At the stern of an underwater vehicle, a panel closes a round well 68 mm across and carries the tether's socket, a key switch and the eye for a handling line that pulls 300 N straight aft. From the well's centre, it rests on a ledge of 64 mm bore and is held by two M5 screws 28 mm to each side, which pass 11 mm wide pillars behind it; socket and switch each have an M12 barrel, a 16 mm body behind the panel and a 15 mm hexagon nut in front, and the eye has an M8 shank and a 20 mm collar. Gloved hands turn a 15 mm locking ring and a 17 mm key on the two barrels, in sea water, and the shop makes 12 panels a year.

A flat disc is enough, laser-cut from 4 mm 5052-H32 and anodised against sea water. It is 67.4 mm across, for 0.3 mm of play all round.

The M12 holes stand 20 mm to each side and 12 mm up. There the bodies clear the ledge by 0.7 mm and the pillars by 0.9 mm, and 24 mm stays free between key and locking ring for fingers. The eye goes 20 mm below the centre, clear of both.

The line pulls the panel off its ledge, so the screws hold it while its upper edge presses back. Each screw then takes about 240 N. At the middle, 240 x 28 mm over a section 58 x 4 mm gives 43 MPa, well under the yield of about 160 MPa or more.

CAD program (OpenSCAD, mm):

```openscad
// Tail panel.

$fn = 96;

PLAY = 0.3;
WELL_R = 34;
TAIL_SCREW_Y = 28;
PANEL_T = 4;
EYE_Z = -20;
PANEL_AT = [[-20, 12], [20, 12]];
M5_CLEAR = 5.5;
M8_CLEAR = 9;
M12_CLEAR = 12.5;

module panel_outline() {
    difference() {
        circle(WELL_R - PLAY, $fn = 180);
        for (s = [1, -1])
            translate([s * TAIL_SCREW_Y, 0]) circle(d = M5_CLEAR);
        translate([0, EYE_Z]) circle(d = M8_CLEAR);
        for (p = PANEL_AT)
            translate(p) circle(d = M12_CLEAR);
    }
}

linear_extrude(PANEL_T) panel_outline();
```
